- Bearing housing at the front of a robot's elbow; the forearm tube rolls in it.
- Datum: the elbow's joint face and the roll axis (y, z), in mm.
- Tube bearings: two angular-contact, 90 x 125 x 18, at 8–26 and 103–121, pushed in from opposite ends. Shaft seal 100 x 130 x 12 at 124–136.
- Countershaft bearing 15 x 28 x 7 at 6–13, centre (80.1, 50.1). It comes in on its shaft, 6 mm outward of its place, past the forearm's gear: 170 mm across, its teeth ending 2 mm behind the joint face.
- Elbow threads M8: (-82, -77), (62, -78), (133, -35), (127, 98), (35, 104), (-82, 102), (-89, -38). Dowels 8 mm: (-89, 63), (134, 11).
- Cable gland M32 x 1.5 at (110, -66). Bracket with M6 screws at (-54, -78) and (-80, -53), its face at 18.
- Zero mark: a notch in the end face, 45 degrees from +y toward +z, in line with the forearm tube's.
- Forearm and load tilt the bearings with about 230 N m at rest.
- Oil inside, warming by 40 K; dust and hosing outside.
- 1,500 a year.

The bearings sit 95 mm apart, so 230 N m loads the rear one with 2.4 kN. Their fit has to survive warming. An aluminium seat would open by 11e-6 x 125 x 40 = 0.055 mm more than the steel ring; ductile iron grows almost with it, so the seats can be only 0.01 mm tight.

The piece is sand-cast on an upright core. A 118 mm bore leaves a 3.5 mm shoulder for each outer ring, and between the bearings the core widens to 134 mm, leaving a wall of about 8.5 mm. Round the front seat it is 12 mm.

The plate is 18 mm thick at its rim and bosses and is hollowed from behind to a 7 mm web. Counterbores leave 9 mm under the M8 heads. The countershaft's seat opens from the joint face through a 44 mm recess.

The bosses in the hollow widen toward the web at 3 degrees, by 0.7 mm a side over 14 mm. Tapered the other way, they would be that much slimmer at the web than at their free ends, and wouldn't draw from the sand.

It is milled from both ends, and both tube seats are ground in one holding so that they line up. Paint covers the outside.

The part in build123d (millimetres):

```python
"""Nose. The origin lies on axis 3, the elbow's hinge: the joint face is at x = 172, and the roll axis (axis 4) at y = 0, z = 115."""

import math
from collections import namedtuple
from build123d import *

ELBOW_RISE = 115  # axis 4 above axis 3
DRAFT = 1.2  # sand casting
STOCK = 3  # on cast faces that are machined
LEAD = 0.5  # lead-in chamfer
SNUG = 0.01  # a ball bearing's seat is so much tight, on the shaft and in the housing
PITCH = {3: 0.5, 4: 0.7, 5: 0.8, 6: 1, 8: 1.25, 10: 1.5, 12: 1.75, 16: 2, 20: 2.5}
CLEAR = {3: 3.4, 4: 4.5, 5: 5.5, 6: 6.6, 8: 9, 10: 11, 12: 13.5, 16: 18, 20: 24}
PINION_THIN = 0.05
WHEEL_4_THIN = 0.13
Spur = namedtuple("Spur", "module teeth shift thin phase", defaults=(0, PINION_THIN, 0))
COUNTER_PINION, WHEEL_4 = Spur(1.5, 14, 0.3), Spur(1.5, 112, -0.3, WHEEL_4_THIN)
SIDES = {"+X": (1, 0, 0), "-X": (-1, 0, 0), "+Y": (0, 1, 0), "-Y": (0, -1, 0), "+Z": (0, 0, 1), "-Z": (0, 0, -1)}


def toward(side):
    """A side has a name, or is an angle from +X toward +Z."""
    return Vector(SIDES[side]) if side in SIDES else Vector(1, 0, 0).rotate(Axis.Y, -side)


def along(side, point=(0, 0, 0), turn=0):
    """A frame at the point with its z toward that side; its x is +X on the Y and Z sides and +Y on the others, then turned."""
    return Plane(origin=point, x_dir=SIDES["+X" if side in ("+Y", "-Y", "+Z", "-Z") else "+Y"], z_dir=toward(side)).location * Rot(0, 0, turn)


def polar(radius, degrees, centre=(0, 0)):
    return centre[0] + radius * math.cos(math.radians(degrees)), centre[1] + radius * math.sin(math.radians(degrees))


def on_x(x, spots):
    return [(x, y, z) for y, z in spots]


def centres(a, b):
    """The distance between two spur gears in mesh."""
    return a.module * (a.teeth + b.teeth) / 2


def belt(circles, less=0):
    """The outline round circles (u, v, r), counter-clockwise; a negative r is a hollow curve. less moves it inward."""
    circles = [(u, v, r - less) for u, v, r in circles]
    pairs = list(zip(circles, circles[1:] + circles[:1]))
    with BuildSketch() as outline:
        if len(circles) == 1:
            with Locations(circles[0][:2]):
                Circle(circles[0][2])
        else:
            normals = [math.degrees(math.atan2(b[1] - a[1], b[0] - a[0]) - math.acos((a[2] - b[2]) / math.dist(a[:2], b[:2]))) for a, b in pairs]
            with BuildLine():
                for k, (a, b) in enumerate(pairs):
                    sweep_by = (normals[k] - normals[k - 1]) % 360 - 360 * (a[2] < 0)
                    ThreePointArc(*(polar(a[2], normals[k - 1] + part * sweep_by, a) for part in (0, 0.5, 1)))
                    Line(polar(a[2], normals[k], a), polar(b[2], normals[k], b))
            make_face()
    face = outline.sketch.face()
    return face if face.normal_at().Z > 0 else -face


def drafted(plane, circles, up, down=0, edge=0, draft=DRAFT):
    """A pad that narrows away from its parting plane, to both sides, with rounded edges."""
    halves = []
    for height, under in ((up, False), (down, True)):
        if height:
            with BuildPart() as half:
                extrude(belt(circles), height, taper=draft)
                if edge:
                    fillet(half.edges().group_by(Axis.Z)[-1], edge)
            halves.append(half.part.mirror(Plane.XY) if under else half.part)
    with BuildPart() as pad:
        add([plane * half for half in halves])
    return pad.part


def tapered(plane, *levels):
    """A ruled loft through outlines (height, circles)."""
    with BuildPart() as form:
        loft([plane.offset(height) * belt(circles) for height, circles in levels], ruled=True)
    return form.part


def half_section(corners):
    """The section (radius, height) that is revolved about z; a third number rounds that corner."""
    with BuildSketch(Plane.XZ) as section:
        Polygon(*[corner[:2] for corner in corners], align=None)
        for radius, height, blend in (corner for corner in corners if len(corner) > 2):
            fillet(section.vertices().sort_by_distance((radius, height, 0))[0], blend)
    return section.sketch


def spun(corners, at=Location()):
    with BuildPart() as form:
        revolve(half_section(corners), Axis.Z)
    return at * form.part


Facing = namedtuple("Facing", "side points width height top")
Pocket = namedtuple("Pocket", "side points width height radius top turn", defaults=(0,))
Seat = namedtuple("Seat", "side points d top fit island", defaults=(False, 0))
Trough = namedtuple("Trough", "side points circle width start sweep top")  # a round-ended slot along an arc about each point
Holes = namedtuple("Holes", "side points d depth top thread pitch thread_depth reamed", defaults=(0, 0, 0, 0, False))


def tapped(side, points, size, depth, pitch=None, drilled=None, top=0):
    pitch = pitch or PITCH[size]
    return Holes(side, points, round(size - pitch + 0.01, 1), drilled or depth + 2 * pitch, top, size, pitch, depth)


def reamed(side, points, d, depth):
    return Holes(side, points, d, depth, reamed=True)


def sync_mark(side, point, length, turn=0):
    """One of the two notches that stand in line at an axis's zero, where its turn count is set"""
    return Pocket(side, [point], 4, length, 1.9, 8, turn)


def hole_section(holes):
    tip = lambda d, depth: [(0, -depth - d / 2 * math.tan(math.radians(20))), (d / 2, -depth)]
    if holes.thread:
        return tip(holes.d, holes.depth) + [(holes.d / 2, -holes.thread_depth), (holes.thread / 2, -holes.thread_depth), (holes.thread / 2, holes.top), (0, holes.top)]
    if holes.reamed:
        r = holes.d / 2
        return tip(holes.d - 0.3, holes.depth + 1) + [(r - 0.15, -holes.depth), (r, -holes.depth), (r, -LEAD), (r + LEAD, 0), (0, 0)]
    return tip(holes.d, holes.depth) + [(holes.d / 2, holes.top), (0, holes.top)]


def cutter(feature):
    """The metal that one feature takes away, about its own origin."""
    with BuildPart() as room:
        if isinstance(feature, Facing):
            Box(feature.width, feature.height, feature.top, align=(Align.CENTER, Align.CENTER, Align.MIN))
        elif isinstance(feature, Pocket):
            with BuildSketch():
                RectangleRounded(feature.width, feature.height, feature.radius, rotation=feature.turn)
            extrude(amount=feature.top)
        elif isinstance(feature, Trough):
            with BuildSketch():
                with BuildLine(mode=Mode.PRIVATE):
                    middle = CenterArc((0, 0), feature.circle / 2, feature.start, feature.sweep)
                SlotArc(middle, feature.width)
            extrude(amount=feature.top, dir=(0, 0, 1))
        elif isinstance(feature, Seat):
            r, inner, top = feature.d / 2, feature.island / 2, feature.top
            mouth = [(r, top - LEAD), (r + LEAD, top)] if feature.fit else [(r, top)]
            revolve(half_section([(inner, 0), (r, 0), *mouth, (inner, top)]), Axis.Z)
        else:
            revolve(half_section(hole_section(feature)), Axis.Z)
    return room.part


def machine(features):
    """Cuts the features, in their order, from the piece that is being built."""
    for feature in features.values():
        room = cutter(feature)
        add([along(feature.side, point) * room for point in feature.points], mode=Mode.SUBTRACT, clean=False)


ELBOW_FRONT = 172
NOSE_PLATE = 190
FRONT_OUTLINE = [(-72, 48, 28), (117, 52, 28), (117, 203, 28), (-72, 207, 28)]
AXIS_4 = (0, ELBOW_RISE)
COUNTER_ANGLE = 32
COUNTER = polar(centres(COUNTER_PINION, WHEEL_4), COUNTER_ANGLE, AXIS_4)
SMALL_BEARING = (15, 28, 7)
COUNTER_FRONT = ELBOW_FRONT + 6  # the countershaft's bearing lies so deep that, already on its shaft, it can move sideways into line in front of the forearm's gear, WHEEL_4
NOSE_SCREWS = [(-82, 38), (62, 37), (133, 80), (127, 213), (35, 219), (-82, 217), (-89, 77)]
NOSE_DOWELS = [(-89, 178), (134, 126)]
DUCT = (110, 49)
DUCT_GLAND = 32
inset = lambda circles, by: [(u, v, r - by) for u, v, r in circles]
NOSE_R, NOSE_END = 74, 308
TUBE_BEARING, TUBE_SEAL = (90, 125, 18), (100, 130, 12)  # 71918
REAR_BEARING_X, FRONT_BEARING_X = 180, 275
BRACKET_SCREWS = [(-54, 37), (-80, 62)]
GLAND_FACE = NOSE_PLATE - 2
AXIS_4_MARK = 45  # degrees from +Y toward +Z
NOSE_CUTS = {
    "joint face": Facing("-X", [(ELBOW_FRONT, 22, 128)], 254, 224, 4),
    "bore": Seat("-X", on_x(FRONT_BEARING_X + 1, [AXIS_4]), 118, FRONT_BEARING_X + 1 - ELBOW_FRONT),
    "rear bearing seat": Seat("-X", on_x(REAR_BEARING_X + TUBE_BEARING[2], [AXIS_4]), TUBE_BEARING[1] - SNUG, REAR_BEARING_X + TUBE_BEARING[2] - ELBOW_FRONT, True),
    "countershaft boss": Seat("-X", on_x(COUNTER_FRONT, [COUNTER]), 44, COUNTER_FRONT - ELBOW_FRONT),
    "countershaft seat": Seat("-X", on_x(COUNTER_FRONT + SMALL_BEARING[2], [COUNTER]), SMALL_BEARING[1] - SNUG, SMALL_BEARING[2], True),
    "countershaft relief": Seat("-X", on_x(COUNTER_FRONT + SMALL_BEARING[2] + 1, [COUNTER]), 23, 1),
    "screw holes": Holes("-X", on_x(ELBOW_FRONT, NOSE_SCREWS), CLEAR[8], 10),
    "dowel holes": reamed("-X", on_x(ELBOW_FRONT, NOSE_DOWELS), 8.03, 10),
    "end face": Seat("+X", on_x(NOSE_END, [AXIS_4]), 2 * NOSE_R + 6, 4),
    "seal seat": Seat("+X", on_x(NOSE_END - TUBE_SEAL[2], [AXIS_4]), TUBE_SEAL[1], TUBE_SEAL[2], True),
    "front bearing seat": Seat("+X", on_x(FRONT_BEARING_X, [AXIS_4]), TUBE_BEARING[1] - SNUG, NOSE_END - TUBE_SEAL[2] - FRONT_BEARING_X, True),
    "axis 4 mark": sync_mark("+X", (NOSE_END - 3, *polar(NOSE_R - 1, AXIS_4_MARK, AXIS_4)), 11, AXIS_4_MARK - 90),
    "gland face": Seat("+X", on_x(GLAND_FACE, [DUCT]), 44, 3),
    "counterbores": Seat("+X", on_x(ELBOW_FRONT + 9, NOSE_SCREWS), 15, 10),
    "bracket threads": tapped("+X", on_x(NOSE_PLATE, BRACKET_SCREWS), 6, 12),
    "gland thread": tapped("-X", on_x(ELBOW_FRONT, [DUCT]), DUCT_GLAND, 22, 1.5),
}


def nose_skin():
    with BuildPart() as skin:
        add(drafted(Plane.YZ.offset(ELBOW_FRONT - STOCK), FRONT_OUTLINE, NOSE_PLATE - ELBOW_FRONT + STOCK, edge=10, draft=3))
        add(spun([(0, NOSE_PLATE - 1), (NOSE_R + 9, NOSE_PLATE - 1), (NOSE_R + 2.5, NOSE_PLATE + 2, 5), (NOSE_R, NOSE_END + STOCK, 7), (0, NOSE_END + STOCK)], along("+X", (0, *AXIS_4))))
        rib = lambda x, out, r: (x, [(way * (NOSE_R + out), ELBOW_RISE, r) for way in (-1, 1)])
        add(tapered(Plane.YZ, rib(NOSE_PLATE - 1, 1, 6), rib(NOSE_END - 22, 0, 4)))
    return skin.part


def nose_core():
    """The bore, hollowed between the bearings, and a relief in the back of the plate"""
    back = ELBOW_FRONT - STOCK
    with BuildPart() as core:
        add(drafted(Plane.YZ.offset(back), inset(FRONT_OUTLINE, 11), NOSE_PLATE - 7 - back, 20, edge=4, draft=3))
        bosses = [(*AXIS_4, NOSE_R + 2), (*COUNTER, 21), (*DUCT, 26), *((*spot, 15) for spot in NOSE_SCREWS + NOSE_DOWELS + BRACKET_SCREWS)]
        add([drafted(Plane.YZ.offset(NOSE_PLATE - 6), [boss], 0, NOSE_PLATE - 6 - back, draft=3) for boss in bosses], mode=Mode.SUBTRACT)  # widest at the web, so that they draw from the sand
        add(spun([(0, back - 10), (56.5, back - 10), (56.5, 205), (67, 210, 5), (67, 263, 5), (56.5, 268), (56.5, NOSE_END + STOCK), (55, 340), (0, 340)], along("+X", (0, *AXIS_4))))
    return core.part


with BuildPart() as nose:
    add(nose_skin())
    add(nose_core(), mode=Mode.SUBTRACT)
    machine(NOSE_CUTS)

result = nose.part
```
